Needed: the toothed half of a grip for the end of a timing belt, which pulls a shuttle along a beam.

- Belt: AT5, 16 mm wide, pitch 5 mm. Teeth point down, 1.2 mm high, 3.6 mm wide at the root and 2.5 at the tip. Measured from the line where the two belt ends meet, teeth lie at 5, 10, 15 mm and so on.
- A flat anchor presses on the belt's back. Its two M3 screws come down 13.5 mm from that line, 10.5 mm either side of the centreline, and reach 7 mm below the belt's tooth lands.
- Pull on the belt end: up to 420 N, varying at 2 Hz.
- Room: 30 mm wide up to 18.5 mm from the line, 21 mm beyond. The beam lies 10.5 mm below the tooth lands.
- The shuttle sees 8 g, so weight counts.
- Two a year, one for each belt end.

Teeth, not friction, should hold 420 N. Six of them share it at 70 N each, and six fit within a length of 31 mm.

The grooves are 3.7 mm wide and 1.3 deep against teeth of 3.6 and 1.2, so the belt seats on its lands and the screws squeeze it there. They are plain slots straight across, which an ordinary end mill cuts; no tooth form is needed. The plate ends 33 mm from the belt's end. The seventh tooth starts at 35 - 1.8 = 33.2, so it stays clear.

I mill it from 6061-T6, light and firm enough for threads. At 6.5 mm thick it gives the two M3 screws at least 5 mm of thread where a groove crosses the holes, and leaves 4 mm above the beam. The outline is 27 mm wide at the screws and 19 mm in the narrow stretch.

The part in FreeCAD (millimetres):

```python
"""Belt clamp. x = 0 is the line where the belt ends meet; z = 0 is the underside, 6.5 below the belt's tooth lands."""

import math

import FreeCAD as App
import Part
from FreeCAD import Vector

SIDES = (1, -1)


def corners(x, y):
    return [(i * x, j * y) for i in SIDES for j in SIDES]


BELT_PITCH = 5
GRIP_FROM = 2
GRIP_STEP = 17.5
GRIP_WIDE = 27
GRIP_NARROW = 19
GRIP_ROOT = 2.5
GRIP_TEETH = 6
GRIP_T, GRIP_GROOVE, GRIP_SCREW = 6.5, (3.7, 1.3), (13.5, 10.5)
GRIP_TAIL = 33  # the clamp's last land ends short of the belt's next tooth


def holes(points, d, depth):
    """Holes up from z = 0."""
    return [Part.makeCylinder(d / 2, depth, Vector(x, y, 0)) for x, y in points]


GRIP_HOLES = corners(*GRIP_SCREW)[:2]


def grip_outline(wide, end):
    """Wide up to GRIP_STEP, narrow beyond it, where there is less room."""
    w, n, r = wide / 2, GRIP_NARROW / 2, GRIP_ROOT
    m = r * (1 - math.sqrt(0.5))

    def root(side):
        return Part.Arc(
            Vector(GRIP_STEP, side * (n + r), 0),
            Vector(GRIP_STEP + m, side * (n + m), 0),
            Vector(GRIP_STEP + r, side * n, 0),
        ).toShape()

    wide_part = Part.makePolygon([
        Vector(GRIP_STEP, n + r, 0),
        Vector(GRIP_STEP, w, 0),
        Vector(GRIP_FROM, w, 0),
        Vector(GRIP_FROM, -w, 0),
        Vector(GRIP_STEP, -w, 0),
        Vector(GRIP_STEP, -n - r, 0),
    ])
    narrow_part = Part.makePolygon([
        Vector(GRIP_STEP + r, -n, 0),
        Vector(end, -n, 0),
        Vector(end, n, 0),
        Vector(GRIP_STEP + r, n, 0),
    ])
    return Part.Face(Part.Wire(wide_part.Edges + [root(-1)] + narrow_part.Edges + [root(1)]))


clamp = grip_outline(GRIP_WIDE, GRIP_TAIL).extrude(Vector(0, 0, GRIP_T))
grooves = [
    Part.makeBox(
        GRIP_GROOVE[0], GRIP_WIDE, GRIP_GROOVE[1],
        Vector((k + 1) * BELT_PITCH - GRIP_GROOVE[0] / 2, -GRIP_WIDE / 2, GRIP_T - GRIP_GROOVE[1]),
    )
    for k in range(GRIP_TEETH)
]
clamp = clamp.cut(grooves)
clamp = clamp.cut(holes(GRIP_HOLES, 3, GRIP_T))

result = clamp.removeSplitter()
Part.show(result)
```
